Needed: a carrier for the filters in a robot vacuum's dust container, 60,000 a year.

- Datum: centre of the round rear wall, on top of the water tank; y runs to the rear, z up.
- Pocket: front wall at y = 80.3, sides at x = ±112 as far back as y = 114, where they flare out to a rear wall of radius 169.5.
- A latch tower, x = ±14.5, stands from y = 147 to the rear wall. Beside it fins 1.5 mm deep line that wall to x = ±20.8.
- Filters on top of the carrier: mesh, foam and pleated filter, 7.5 mm together. Ribs of the container's lid hold them down at z = 15.5. The lid itself is at z = 23.3.
- The tank leaves a dust well open in front: x = ±88, from the front wall back to y = 117 in the middle and y = 91 at its sides.
- Dusty air comes from below, out of this well, and rises through the filters, with up to 2 kPa across them. Dust should also find room above the tank.
- Owners lift carrier and filters out together with two fingers, and rinse them.

The lid's ribs and the stack's 7.5 mm set the carrier's top at z = 8. I use that height for dust: a skirt 1.5 mm thick stands on the tank at the sides and rear, bridges the dust well in front, and carries a grid 1.8 mm thick, so the space above the tank fills too.

The outline follows the pocket with about 0.3 mm of clearance at the top, and is cut out round the tower and its fins. The skirt leans in by half a degree downward, which helps both the mould and the owner who puts it back.

The grid has eight large openings between bars 4 mm wide, and a narrow one at each side, so that about half of the filters' area is open. Ahead of the tower it stays closed. Air pushes the stack up against the lid's ribs, so the bars carry little.

A tab 2 mm thick and 24 mm long rises through the filters to z = 22.8, half a millimetre under the lid. Two fingers can grip it and lift everything at once.

ABS is light, bears rinsing, and moulds in one piece without slides.

CAD program (OpenSCAD, mm):

```openscad
// Filter frame. x and y are the brief's; z = 0 lies 49.5 below its datum, so the tank's top is at z = 49.5.

$fn = 96;
eps = 0.01;

THIN = 1.8;
RIB_DRAFT = 0.5;
FLARE = [140, 136.5];
FLARE_SLOPE = 0.94;
BIN_R = 171.3;
BIN_Y = 78.6;
BIN_X = 113.7;
BIN_LOW_X = 104.8;
BIN_RIM = 72.8;
TANK_TOP = 48;
TANK_LID_T = 1.5;
FRAME_Z = 57.5;
FILTER_TAB = [-1, 1, 100, 124];
LATCH_X = 12.5;
LATCH_Y = [149, 159.5];

columns = [[2, 41], [45, 87]];
rows = [[82.5, 109], [113, 170]];

module rect(x0, x1, y0, y1, r = 0) {
    offset(r = r) offset(delta = -r)
        translate([x0, y0]) square([x1 - x0, y1 - y0]);
}

module disc(d) {
    circle(d = d, $fn = 360);
}

// The outline on both sides of the robot.
module twin() {
    children();
    mirror([1, 0]) children();
}

// A solid on the convex outline at height z0, whose sides lean in by the draft on their way to z1.
// A negative angle leans them out; "over" carries the sides on past both ends.
module drafted(z0, z1, angle = RIB_DRAFT, over = 0) {
    up = z1 > z0;
    a = z0 - (up ? over : -over);
    b = z1 + (up ? over : -over);
    hull() {
        translate([0, 0, up ? a : a - eps])
            linear_extrude(eps)
                offset(delta = over * tan(angle)) children();
        translate([0, 0, up ? b - eps : b])
            linear_extrude(eps)
                offset(delta = -(abs(z1 - z0) + over) * tan(angle)) children();
    }
}

// The part of the bin between its flaring sides.
module flare() {
    y = FLARE[1] + 1.8;
    x = FLARE[0] - (y - BIN_Y) / FLARE_SLOPE;
    polygon([
        [x, BIN_Y], [FLARE[0], y], [FLARE[0], 200],
        [-FLARE[0], 200], [-FLARE[0], y], [-x, BIN_Y]
    ]);
}

// An outline whose sides flare out toward the container's rear wall.
module bin_solid(z0, z1, inset) {
    intersection() {
        union() {
            drafted(z0, z1) offset(delta = -inset) rect(-BIN_X, BIN_X, BIN_Y, 200);
            drafted(z0, z1) offset(delta = -inset) flare();
        }
        drafted(z0, z1, over = 1) disc(2 * (BIN_R - inset));
    }
}

module latch_well(by = 0) {
    rect(-LATCH_X - by, LATCH_X + by, LATCH_Y[0] - by, 200);
}

module cap_wings(z0, z1, by = 0) {
    difference() {
        drafted(z0, z1, -RIB_DRAFT, over = 1)
            rect(-LATCH_X - 8 - by, LATCH_X + 8 + by, LATCH_Y[0], 180);
        drafted(z0, z1, over = 2) disc(2 * (BIN_R - 3.1 - by));
    }
}

module filter_solid(z0, z1, swell = 0) {
    difference() {
        bin_solid(z0, z1, 2 - swell);
        drafted(z0, z1, -RIB_DRAFT, over = 1) latch_well(2.2 - swell);
        cap_wings(z0, z1, 0.6 - swell);
    }
}

module cells() {
    difference() {
        intersection() {
            twin()
                for (c = columns, r = rows)
                    rect(c[0], c[1], r[0], r[1]);
            disc(2 * 152);
        }
        rect(-35, 35, 137, 170, 6);
    }
    twin() rect(BIN_LOW_X - 0.5, BIN_X - 4, 82.5, 107);
}

difference() {
    filter_solid(FRAME_Z, TANK_TOP + TANK_LID_T);
    filter_solid(TANK_TOP + TANK_LID_T - eps, FRAME_Z - THIN, -1.5);
    translate([0, 0, FRAME_Z - 3])
        linear_extrude(3 + eps) cells();
}
drafted(FRAME_Z - eps, BIN_RIM - 0.5)
    rect(FILTER_TAB[0], FILTER_TAB[1], FILTER_TAB[2], FILTER_TAB[3], 0.9);
```
